- Frame that holds and guards the window in front of a robot's driving camera. Each robot has one at the front and one at the rear: 200 a year.
- It sits outside a flat 2 mm wall, over a 24 mm hole, on a bead of silicone sealant that keeps rain and sand out. Datum: that hole's centre on the wall's outer face.
- The camera is behind the wall, its lens front 0.2 mm below the outer face. It has M3 threads, 9 mm deep, at (±24, ±13).
- Window: acrylic, 38 x 34 x 3 mm with 5 mm corners, bonded in.
- The view must stay free over at least 110 degrees across and 100 degrees in height.
- Knocks from rock, with rain and sand, -32 to 60 °C.

The window needs a rim that meets the rock first, yet a deep rim would cut into the view. I settle on a frame 8 mm deep with a 32 x 28 mm opening. From the centre of the lens that leaves about 126 degrees across and 119 in height.

The window goes in from behind, into a 39 x 35 mm pocket 3.3 mm deep. It is bonded to a 3.5 mm ledge in front of it. A blow from outside strains that bond, but the wall lies only 0.3 mm behind the window and catches it. The frame's front edge stands 4.7 mm proud of the window.

Outside, the frame measures 58 x 42 mm. Four 3.4 mm holes let M3 x 16 screws clamp frame, wall and camera together, with 6 mm of thread in the camera. It is milled from 6061-T6; 200 a year don't call for a mould, and plastic would chip sooner.

CAD program (CadQuery, mm):

```python
"""Camera pod."""

import cadquery as cq

POD_SCREWS = [(x, y) for x in (-24, 24) for y in (-13, 13)]
CLEARANCE = {3: 3.4, 4: 4.5, 5: 5.5, 6: 6.6, 8: 9, 10: 11}


def slab(width, height, radius, z0, z1):
    return (
        cq.Workplane("XY", origin=(0, 0, z0))
        .rect(width, height)
        .extrude(z1 - z0)
        .edges("|Z")
        .fillet(radius)
    )


result = (
    slab(58, 42, 5, 0, 8)
    .cut(slab(39, 35, 5, 0, 3.3))
    .cut(slab(32, 28, 5, 0, 8))
    .cut(cq.Workplane("XY").pushPoints(POD_SCREWS).circle(CLEARANCE[3] / 2).extrude(8))
)
```
